Please design the gear that a servo motor uses to turn a robot's first axis. Measure from the motor's flange along its shaft.

The shaft is 22 mm across and 55 long, with a 6 mm key from 10 to 51 and an M6 thread in its end. The mating gear has 79 teeth, module 1.5, 20° pressure angle. It lies from 70 to 83, at a centre distance of 75 mm. Round the shaft there is a passage 42 mm across from 23 to 87, where a reducer closes it.

Peak torque is 10 N·m in both directions, at up to 2,860 rpm, in grease. The joint must hold position, so nothing may work loose or rattle on the shaft. Quantity: 300 a year.

A centre distance of 75 at module 1.5 means 100 teeth in all, so this gear has 21. At 10 N·m its teeth carry 10 / 0.01575 = 635 N, about 100 MPa at the root over 13 mm. Wear over reversing years matters more, hence 16MnCr5, case-hardened.

The gear lies beyond the shaft's end, so the part is a sleeve with the teeth in front. The sleeve is 36 mm across, 3 mm clear of the passage all round, and grips 33 mm of shaft. Its bore is ground after hardening. At its floor the wheel runs out into a groove 2 mm wide and 0.3 mm deep; without it the wheel can't finish the corner and the shaft may not seat. An M6 screw pulls it against the shaft's end, with its head sunk 7 mm into the gear. With 9 kN, a friction of 0.1 and a mean radius of 7.5 mm, that holds about 7 N·m of the 10, and the key takes the rest. So that it can't rattle, the keyway is cut to 6 P9 and the key is set in retaining compound, which fills any play left. Threadlocker secures the screw.

Between teeth and sleeve the neck is 26 mm across, under the 27.75 mm root circle, and 13.5 mm long. That is too short for hobbing: the sleeve stands 4.1 mm above the tooth roots, and at that height common hobs of 50 to 63 mm reach 13.8 to 15.6 mm past the teeth. So the teeth are shaped, for which some 5 mm of run-out is enough. The keyway ends in a 7 mm cross hole for the tool and its chips. The teeth are 15 mm wide and cover the mating 13.

The model, in CadQuery:

```python
"""J1 pinion. z = 0 is its toothed end, 85 from the motor's flange, and z points back to the motor."""

import cadquery as cq
from math import acos, cos, degrees, pi, radians, sin, tan

LEAD = 0.6  # lead-in chamfer of seats and spigots
KEYS = {8: (3, 1.4), 11: (4, 1.8), 19: (6, 2.8), 22: (6, 2.8)}  # by shaft: width, and depth of the hub's keyway; DIN 6885, but 8 takes the 3 mm key of the 40 frame's motors and of stock pulleys


def polar(r, angle):
    return (r * cos(radians(angle)), r * sin(radians(angle)))


MAIN_SERVO_SHAFT = 22  # 1.5 kW
GEAR_MODULE = 1.5
PINION_TEETH = 21
BACKLASH = 0.06


def spur_outline(teeth):
    """Involute teeth of 20 degrees, the first one on +x."""
    pitch = GEAR_MODULE * teeth / 2
    base, tip, root = pitch * cos(radians(20)), pitch + GEAR_MODULE, pitch - 1.25 * GEAR_MODULE
    middle = pitch - 0.2 * GEAR_MODULE

    def involute(r):
        return tan(acos(min(base / r, 1))) - acos(min(base / r, 1))

    def half(r):
        return degrees((pi * GEAR_MODULE - BACKLASH) / 4 / pitch + involute(pitch) - involute(r))

    wire = cq.Workplane("XY").moveTo(*polar(root, -half(root)))
    for k in range(teeth):
        angle = 360 * k / teeth
        if k:
            wire = wire.lineTo(*polar(root, angle - half(root)))
        wire = (
            wire.threePointArc(polar(middle, angle - half(middle)), polar(tip, angle - half(tip)))
            .lineTo(*polar(tip, angle + half(tip)))
            .threePointArc(polar(middle, angle + half(middle)), polar(root, angle + half(root)))
        )
    return wire.close()


KEY_W, KEY_OUT = KEYS[MAIN_SERVO_SHAFT]
PINION_FACE, PINION_NECK, PINION_H, PINION_FLOOR, PINION_SINK = 15, 28.5, 65, 30, 7
PINION_TIP_R = GEAR_MODULE * (PINION_TEETH / 2 + 1)
PINION_KEYWAY = PINION_FLOOR + 4
PINION_RELIEF_W, PINION_RELIEF_DEEP = 2, 0.3  # of the groove at the bore's floor, into which the grinding wheel runs out
PINION_RUN_OUT_D, PINION_RUN_OUT_DEEP = 7, 9  # the keyway ends in a cross hole, for the tool and its chips
BORE_R = MAIN_SERVO_SHAFT / 2
PINION = [
    (5.5, 0),
    (PINION_TIP_R - LEAD, 0),
    (PINION_TIP_R, LEAD),
    (PINION_TIP_R, PINION_FACE),
    (13, PINION_FACE),
    (13, PINION_NECK),
    (18, PINION_NECK),
    (18, PINION_H - 1),
    (17, PINION_H),
    (BORE_R + LEAD, PINION_H),
    (BORE_R, PINION_H - LEAD),
    (BORE_R, PINION_FLOOR + PINION_RELIEF_W),
    (BORE_R + PINION_RELIEF_DEEP, PINION_FLOOR + PINION_RELIEF_W),
    (BORE_R + PINION_RELIEF_DEEP, PINION_FLOOR),
    (3.3, PINION_FLOOR),
    (3.3, PINION_SINK),
    (5.5, PINION_SINK),
]

blank = cq.Workplane("XZ").polyline(PINION).close().revolve(360, (0, 0, 0), (0, 1, 0))

tooth_gaps = (
    cq.Workplane("XY")
    .circle(25)
    .extrude(PINION_FACE)
    .cut(spur_outline(PINION_TEETH).extrude(PINION_FACE))
)

keyway = (
    cq.Workplane("XY", origin=(0, 0, PINION_KEYWAY))
    .rect(BORE_R + KEY_OUT, KEY_W, centered=(False, True))
    .extrude(PINION_H - PINION_KEYWAY)
)

run_out = (
    cq.Workplane("YZ", origin=(18 - PINION_RUN_OUT_DEEP, 0, PINION_KEYWAY))
    .circle(PINION_RUN_OUT_D / 2)
    .extrude(PINION_RUN_OUT_DEEP + 1)
)

result = blank.cut(tooth_gaps).cut(keyway).cut(run_out)
```
